Design the left-hand pivot of a tilting pipe camera. It turns with the camera housing, runs in a bearing in the fixed arm, and lets the camera's wires through. Distances are along the tilt axis from the camera's middle, in mm.

- Camera housing: bore 9.03, outer face at 23, inner room beginning at 15. An M3 set screw at 18 holds the pivot from the side.
- Arm: bore 10.2 from 24 to 26.3, then a lead-in and a bearing 10 x 19 x 5 from 27.5 to 32.5. Beyond it is a sealed room, closed at 37.
- It is put in from outside, with the bearing already pressed onto it.
- Two thin leads pass through with their plugs on, which need 5 mm.
- Both bores sealed against 10 m of water; the arm's seal turns 135 degrees each way.
- Radial knock of 260 N.
- 150 a year.

A 5 mm hole for the plugs in a 9 mm pivot leaves 2 mm of wall, or 2.5 in the 10 mm journal, and two O-ring grooves and a flat have to come out of that. So the grooves are kept shallow. The one in the housing takes a 1 mm ring and is 0.75 deep; the one that turns in the arm takes a 1.5 mm ring and is 1.1 deep.

The weakest section is the housing's groove, 7.5 outside and 5 inside. The knock bends most at the housing's face, 7 mm from the bearing's middle. Even if all of that reached the groove, it would be 260 x 7 / 33 mm³ = 55 MPa. Stainless 303 takes that, stands the water and turns cleanly.

The steps fall from outside to inside, so the part goes in from the arm's outer side. A shoulder of 12.6 meets the bearing's inner ring only, and a 16 mm collar follows. A flat 3 wide, 3.8 from the axis, gives the set screw a seat that fixes both turn and depth. The bore's outer mouth has a 1 mm chamfer, so the moving leads don't chafe.

The model, in build123d:

```python
"""Trunnion. One O-ring seals it in the camera housing (the pod), the other turns in the arm (of the fork)."""

import math
from build123d import *

Z = Vector(0, 0, 1)
CUT = Mode.SUBTRACT
LEAD, TIGHT = 0.4, 0.01  # lead-in of bores and shaft ends; interference of a bearing's seat
CORD, FINE_CORD, FINEST_CORD = 2, 1.5, 1  # O-ring sections
GROOVE = {CORD: (2.6, 1.55), FINE_CORD: (2, 1.15), FINEST_CORD: (1.4, 0.75)}  # width and depth for each section
TILT_RANGE = 135
ARM_FLOOR = 32.5
TILT_M = 0.5
TILT_TEETH = (24, 41, 48)
TILT_FROM = 33
TILT_TO = 36
TILT_BEARING = (10, 19, 5)
TRUNNION_FROM, TRUNNION_D, TRUNNION_FLAT, TRUNNION_FLAT_W, TRUNNION_SCREW_X, POD_RING_X, TRUNNION_SEAL_X = 15.5, 9, 3.8, 3, 18, 21, 25.3
TRUNNION_BORE, TRUNNION_COLLAR = 5, (16, 1)  # the bore passes the plugs of camera and LED board
TILT_STOP_R = 8
TILT_STOP_GROOVE = (3.4, 2)
POD_X = 23


def polar(r, angle, centre=(0, 0)):
    return centre[0] + r * math.cos(math.radians(angle)), centre[1] + r * math.sin(math.radians(angle))


def turned(*points):
    """Revolves a half section (radius, z) about z. A third number chamfers that corner."""
    section = []
    for before, point, after in zip(points[-1:] + points, points, points[1:] + points[:1]):
        corner = Vector(point[:2])
        section += [corner + (Vector(p[:2]) - corner).normalized() * point[2] for p in (before, after)] if len(point) > 2 else [corner]
    revolve(Face(Wire.make_polygon([(p.X, 0, p.Y) for p in section])), Axis.Z)


def block(x0, x1, y0, y1, z0, z1, mode=Mode.ADD):
    with Locations((x0, y0, z0)):
        Box(x1 - x0, y1 - y0, z1 - z0, align=Align.MIN, mode=mode)


def gear_outline(m, teeth):
    """Involute teeth of 20 degrees, one of them on +x."""
    r = m * teeth / 2
    base, root, tip = r * math.cos(math.radians(20)), r - 1.25 * m, r + m
    involute = lambda a: math.tan(a) - a
    half = lambda q: math.degrees((math.pi * m / 2 - backlash(m)) / (2 * r) + involute(math.radians(20)) - involute(math.acos(min(base / q, 1))))
    start, edges = max(base, root), []
    flank = (start, (start + tip) / 2, tip)
    for k in range(teeth):
        a, step = 360 * k / teeth, 360 / teeth
        edges += [Edge.make_three_point_arc(*[polar(q, a + s * half(q)) for q in flank]) for s in (-1, 1)]
        edges += [Edge.make_line(polar(root, a + s * half(start)), polar(start, a + s * half(start))) for s in (-1, 1) if start > root]
        edges += [Edge.make_three_point_arc(*[polar(q, t) for t in (u, (u + v) / 2, v)]) for q, u, v in ((tip, a - half(tip), a + half(tip)), (root, a + half(start), a + step - half(start)))]
    return Face(Wire(edges))


def backlash(m):
    return 0.08 * m


def cut_teeth(m, teeth, z0, z1):
    """Cuts the gaps between the teeth into a turned blank."""
    gaps = Face(Wire.make_circle(m * (teeth + 6) / 2), [gear_outline(m, teeth).outer_wire()])
    extrude(Plane.XY.offset(z0) * gaps, z1 - z0, dir=Z, mode=CUT)


def tip_radius(m, teeth):
    return m * (teeth + 2) / 2


def ring_groove(r, z, cord, less=0):
    """The corners of an O-ring's groove in a shaft's half section."""
    wide, deep = GROOVE[cord]
    return (r, z - wide / 2), (r - deep + less, z - wide / 2), (r - deep + less, z + wide / 2), (r, z + wide / 2)


TRUNNION_GROOVES = ring_groove(TRUNNION_D / 2, POD_RING_X, FINEST_CORD), ring_groove((TILT_BEARING[0] + TIGHT) / 2, TRUNNION_SEAL_X, FINE_CORD, 0.05)
geared = False

r, seat, head, bore = (TILT_BEARING[0] + TIGHT) / 2, TRUNNION_D / 2, 6.3, 0 if geared else TRUNNION_BORE / 2
rim, end = (tip_radius(TILT_M, TILT_TEETH[2]), TILT_TO) if geared else (TRUNNION_COLLAR[0] / 2, TILT_FROM + TRUNNION_COLLAR[1])
with BuildPart() as trunnion:
    turned((bore, TRUNNION_FROM), (seat, TRUNNION_FROM, LEAD), *TRUNNION_GROOVES[0], (seat, POD_X + 0.2), (r, POD_X + 0.2, 0.2), *TRUNNION_GROOVES[1],
           (r, ARM_FLOOR), (head, ARM_FLOOR), (head, TILT_FROM), (rim, TILT_FROM), (rim, end), (0, end) if geared else (bore, end, 1))
    block(-r, r, TRUNNION_FLAT, r, TRUNNION_SCREW_X - TRUNNION_FLAT_W / 2, TRUNNION_SCREW_X + TRUNNION_FLAT_W / 2, CUT)
    if geared:
        cut_teeth(TILT_M, TILT_TEETH[2], TILT_FROM, TILT_TO)
        with BuildSketch(Plane.XY.offset(TILT_TO)):  # groove for the stop pin
            SlotArc(Edge.make_circle(TILT_STOP_R, start_angle=180 - TILT_RANGE, end_angle=180 + TILT_RANGE), TILT_STOP_GROOVE[0])
        extrude(amount=-TILT_STOP_GROOVE[1], mode=CUT)

result = trunnion.part
```
